- Covers the power switch on a pool robot's deck. The owner presses through it, and the switch's lamp must show; otherwise it should look black.
- Datum: the switch's axis and the flat seat in the deck, mm.
- Seat: 28 across, 1 below the deck, with a 19.2 hole.
- Switch: a 19 body under a bezel 22 across and 1.6 thick, which a nut draws down toward the seat. Its 16 plunger stands 3.4 above the bezel's underside. The lamp lights a ring from radius 5 to 8.
- The switch takes 12 N to press and is itself watertight.
- Water to 4 m deep must not press it.
- Chlorine, sun, wet fingers. 20,000 a year.

Depth decides the main point. At 4 m the water presses with 0.039 N/mm². On the 16 mm plunger alone that is 8 N, less than the 12 N that the switch takes. A sealed boot with air in its 22 mm hollow could collect 15 N and switch the robot off. So a 2 mm wide notch in the rim floods it. The clamped bezel reaches from 0.8 to 2.4 mm above the seat. A notch that ended beside it, at 1.6 mm, would leave the water only a gap of 0.15 mm round the bezel's edge. The boot can sit 0.1 mm off centre and be moulded 0.1 mm small in radius, which closes that gap. So the notch rises to 3.2 mm, 0.8 mm above the bezel, and opens straight into the hollow.

Silicone stays soft in sun and chlorine, and can be tinted smoke: dark from outside, yet translucent. From inside I thin the crown to 1 mm over the lamp's ring, and leave it 2.4 mm thick in the middle, where the finger pushes.

A 1 mm lip reaches in under the bezel, which squeezes it to 0.8 mm. No glue is needed. The boot is 25 mm across and 7 mm high, with a rounded shoulder.

CAD program (FreeCAD, mm):

```python
"""Button boot. It stands on z = 0, and the switch's bezel clamps its lip. A notch floods it, so that the water presses on the switch's plunger alone, whose spring bears that.
Its silicone is translucent and smoke-tinted: it looks black, and the lamp shines through a ring that is thinned from inside."""

import FreeCAD as App
import Part
from FreeCAD import Vector
import math

BOOT_LIP = 1
LAMP_RING = [(4.4, 4.6), (5, 5.8), (8, 5.4), (8.6, 4.3)]  # leaves 1 of the crown over the switch's lamp

top = Part.Circle(Vector(12.4, 0, 5), Vector(7.5, 0, 6.5), Vector(2, 0, 7))

# round the corner between the outer wall and the crown
radius = 1.4
foot = Vector(12.5, 0, 0)
up = (Vector(12.4, 0, 5) - foot).normalize()
inward = up.cross(Vector(0, 1, 0))
start = foot + inward * radius
offset = start - top.Center
along = offset.dot(up)
reach = top.Radius - radius
centre = start + up * (math.sqrt(along**2 - offset.dot(offset) + reach**2) - along)
outward = (centre - top.Center).normalize()
wall_end = centre - inward * radius
crown_end = centre + outward * radius
middle = centre + (outward - inward).normalize() * radius

points = [(2, 7), (0, 7), (0, 4.6), *LAMP_RING, (9.4, 4.3), (11.15, 2.6), (11.15, BOOT_LIP), (9.6, BOOT_LIP), (9.6, 0), (12.5, 0)]
side = Part.makePolygon([Vector(x, 0, z) for x, z in points] + [wall_end])
corner = Part.Arc(wall_end, middle, crown_end).toShape()
crown = Part.Arc(crown_end, Vector(7.5, 0, 6.5), Vector(2, 0, 7)).toShape()
profile = Part.Face(Part.Wire(side.Edges + [corner, crown]))

boot = profile.revolve(Vector(0, 0, 0), Vector(0, 0, 1), 360)
boot = boot.cut(Part.makeBox(2, 4, 3.2, Vector(-1, 9, 0)))  # the notch ends 0.8 above the bezel, whose edge would else block it

result = boot
Part.show(result)
```
